At the stern of an underwater vehicle two round foam floats, 68 mm across, need their aft ends held. Each ends in a peg 40.1 across and 5.5 long, at 95 mm either side of the centre plane and 202 above the side plates' lower edge (the datum for all heights).

Two loose floats lie between the round ones, from height 188 to 244, and must not slide out astern. Through them run two 10 mm key holes on the centre plane, at heights 208 and 236; a key has to reach these from astern.

The side plates' inner faces are 138 mm from the centre plane. Each has a pocket 2 deep, 12.3 wide, from height 170.6 to 233.4, with M5 screws at 179.5 and 224.5. The loads are only the floats' lift, a few newtons each. The part lives in fresh water. 40 a year.

The lift is small, so access and simple making decide the shape. I rout it from 12 mm HDPE sheet, which suits the pockets and neither rusts nor weighs on the stern.

Each float's peg pushes into a 40 mm hole inside a round eye of 29 mm radius, which leaves a 9 mm rim. From there a full-height block, 58 mm, runs out to 140 mm from the centre plane and 2 mm into the pocket.

One web joins the two eyes and bars the loose floats. It is 17 mm high, from height 214 to 231. The lower key hole ends at 213 and the upper one starts at 231, so both stay open; a web more than 18 mm high would cover part of one. Radii of 7 mm ease the corners where the web meets the eyes.

Each end has two 6 mm seats for brass M5 inserts, because a thread in the HDPE itself would strip.

The model, in CadQuery:

```python
"""Float holder. Takes the ends of both aft floats, and its web shuts the stern floats in."""

import math

import cadquery as cq


def at(point, normal):
    """A place on a face, with its z along the face's normal."""
    return cq.Plane(origin=point, normal=normal).location


def pair(u, v):
    return [(-u, v), (u, v)]


SIDES = (1, -1)  # port, starboard
FRAME_INSERT, INSERT_SEAT = (5, 6, 10), 12  # every M5 thread in HDPE and PP is a flush brass insert: thread, outside, length
SHEET = 12
INSIDE = 138  # centre plane to the inner face of a side plate
POCKET = 2
MEMBER_END = INSIDE + POCKET
FLOAT_Y = 95
FLOAT_Z = 202
FLOAT_HOLE = 40
HOLDER_R, HOLDER_Z, HOLDER_WEB = 29, (FLOAT_Z - 22.5, FLOAT_Z + 22.5), 17
BULKHEAD_R = 7


def drill(d, depth):
    """A blind hole with its drill point, down from the origin."""
    return (
        cq.Workplane("XZ")
        .polyline([(0, 1), (d / 2, 1), (d / 2, -depth), (0, -depth - 0.3 * d)])
        .close()
        .revolve(360, (0, 0), (0, 1))
        .val()
    )


def insert_seat():
    return drill(FRAME_INSERT[1], INSERT_SEAT)


def edge_holes(heights):
    """In both side edges of the holder."""
    return [at((s * MEMBER_END, z, SHEET / 2), (s, 0, 0)) for s in SIDES for z in heights]


HOLDER_EDGE = edge_holes(HOLDER_Z)
FLOAT_SEATS = pair(FLOAT_Y, FLOAT_Z)

TOP, BOTTOM = FLOAT_Z + HOLDER_R, FLOAT_Z - HOLDER_R
WEB_BOTTOM = TOP - HOLDER_WEB
WEB_END = FLOAT_Y - math.sqrt(HOLDER_R**2 - (WEB_BOTTOM - FLOAT_Z) ** 2)  # where the web meets the round of a float seat

holder = (
    cq.Workplane("XY")
    .moveTo(-MEMBER_END, TOP)
    .lineTo(MEMBER_END, TOP)
    .lineTo(MEMBER_END, BOTTOM)
    .lineTo(FLOAT_Y, BOTTOM)
    .threePointArc((FLOAT_Y - HOLDER_R, FLOAT_Z), (WEB_END, WEB_BOTTOM))
    .lineTo(-WEB_END, WEB_BOTTOM)
    .threePointArc((-FLOAT_Y + HOLDER_R, FLOAT_Z), (-FLOAT_Y, BOTTOM))
    .lineTo(-MEMBER_END, BOTTOM)
    .close()
    .extrude(SHEET)
    .edges("|Z")
    .edges(cq.selectors.BoxSelector((-FLOAT_Y + 1, FLOAT_Z + 1, -1), (FLOAT_Y - 1, TOP, SHEET + 1)))
    .fillet(BULKHEAD_R)
)
holder = holder.cut(
    cq.Workplane("XY").pushPoints(FLOAT_SEATS).circle(FLOAT_HOLE / 2).extrude(SHEET)
)
for place in HOLDER_EDGE:
    holder = holder.cut(cq.Workplane(obj=insert_seat().moved(place)))

result = holder
```
